- A take-up reel is built on the bench together with its two bearing stands, then lowered onto a base plate. Until it is screwed down, each stand can swing about the reel's shaft. This part keeps their feet in one plane.
- Datum: y = 0 at the middle of the tape, z = 0 at the base's top, x = 0 at the end faces of the stands' feet.
- Stands: 9 mm thick, middles at y = -40.5 and 54.5; feet 7 mm high. Each has one M3 thread in its end face, at z = 3.5, running along x, 8 mm deep.
- The base ends at x = 16; nothing, screw heads included, may stick out beyond it.
- Load: handling of an assembly under 1 kg.
- It stays on in service. Quantity: five a year.

The load is only handling, so what counts is that the bar holds both feet level and is hard to fit wrongly.

It is a plain bar of 6061, 104 x 10 x 7 mm. The length takes it to the outer faces of both stands, so each foot's end face bears on it fully. The height equals that of the feet: set on a flat surface while the screws are tightened, bar and feet share one plane, and all four foot screws later find their threads.

The width of 10 mm leaves 6 mm to the edge of the base, and the 3 mm screw heads stay inside that. An M3x16 screw passes through the bar and reaches 6 mm into its stand.

Two 3.4 mm holes, 95 mm apart, are all the machining besides the faces. Their clearance of 0.2 mm all round lets the stands settle on the bearings before the screws are tightened, so the bar doesn't force the shaft.

The part in FreeCAD (millimetres):

```python
"""Tie bar."""

import FreeCAD as App
import Part
from FreeCAD import Vector

CLEAR = {2: 2.4, 3: 3.4, 4: 4.5, 5: 5.5, 6: 6.6, 8: 9}  # clearance holes, ISO 273
STAND_T = 9
STAND_Y = 36
TAKEUP_REAR_Y = 50
TAKEUP_STAND = dict(foot=7)
TIE_W = 10


def slab(xs, ys, zs):
    """A box between two values of each coordinate."""
    corner = Vector(min(xs), min(ys), min(zs))
    return Part.makeBox(abs(xs[1] - xs[0]), abs(ys[1] - ys[0]), abs(zs[1] - zs[0]), corner)


def hole(d, at, along, depth):
    """A hole from a point on a face."""
    return Part.makeCylinder(d / 2, depth, Vector(*at), Vector(*along))


TIE_YS = (-STAND_Y - STAND_T / 2, TAKEUP_REAR_Y + STAND_T / 2)

bar = slab((0, TIE_W), (TIE_YS[0] - STAND_T / 2, TIE_YS[1] + STAND_T / 2), (0, TAKEUP_STAND["foot"]))
for y in TIE_YS:
    bar = bar.cut(hole(CLEAR[3], (0, y, TAKEUP_STAND["foot"] / 2), (1, 0, 0), TIE_W))

result = bar
Part.show(result)
```
